- Joins the two halves of a drone's inverted V-tail at the top, and carries bending from one half's spar into the other's.
- Both spars are carbon tubes with a 14 mm bore. Their axes meet at the apex, each sloping 26° down from level.
- Each tube begins 13.3 mm from the apex, measured along its axis, and is free inside for well over 100 mm.
- The halves slide on by hand and come apart again. A separate bolted plate keeps them together, so the joiner needs no lock.
- Load: 21 N m of bending across the apex.
- One per aircraft, 60 a year.

A round rod would fill the tubes, but it would have to be bent to an exact 52° and stay straight on both sides. A flat V cut from plate gets its angle from the laser.

I take 8 mm plate and legs 11.2 mm high. The diagonal of that section is 13.8 mm, so it slides into the 14 mm bore with 0.2 mm of play and touches at its corners. The section modulus is 8 x 11.2² / 6 = 167 mm³, so 21 N m gives 126 MPa. 7075-T6 yields near 500 MPa, four times that.

Each leg is 83 mm long, so about 70 mm sits inside the tube, five times the bore. That length keeps the forces on the thin carbon wall low. All corners of the V's outline are rounded to 4 mm: the tips find the tubes easily, and the knee has no sharp notch.

Bare aluminium corrodes against carbon in the damp, and with only 0.2 mm of play the crust can seize the halves on the joiner. So the V is anodised after cutting, about 0.015 mm thick, which leaves the play at 0.2 mm, and its legs are greased whenever the tail is put together. The grease keeps the damp out where the corners rub the coat thin.

The model, in CadQuery:

```python
"""Apex joiner. Slides into both tail spars, and carries 21 N m across the apex"""

import math
import cadquery as cq

TAIL_ANGLE = 26
APEX_JOINER = (83, 11.2, 8)  # anodised after cutting, and greased at each assembly, against corrosion in the carbon tubes


def sin(degrees):
    return math.sin(math.radians(degrees))


def cos(degrees):
    return math.cos(math.radians(degrees))


length, high, thick = APEX_JOINER
tips = [(length * cos(TAIL_ANGLE) + s * high / 2 * sin(TAIL_ANGLE), s * high / 2 * cos(TAIL_ANGLE) - length * sin(TAIL_ANGLE)) for s in (-1, 1)]
knee = high / 2 / cos(TAIL_ANGLE)
joiner = (
    cq.Workplane("XZ")
    .polyline([(0, -knee), *tips, (0, knee), *((-x, z) for x, z in tips[::-1])])
    .close()
    .extrude(thick / 2, both=True)
    .edges("|Y")
    .fillet(4)
)

result = joiner
```
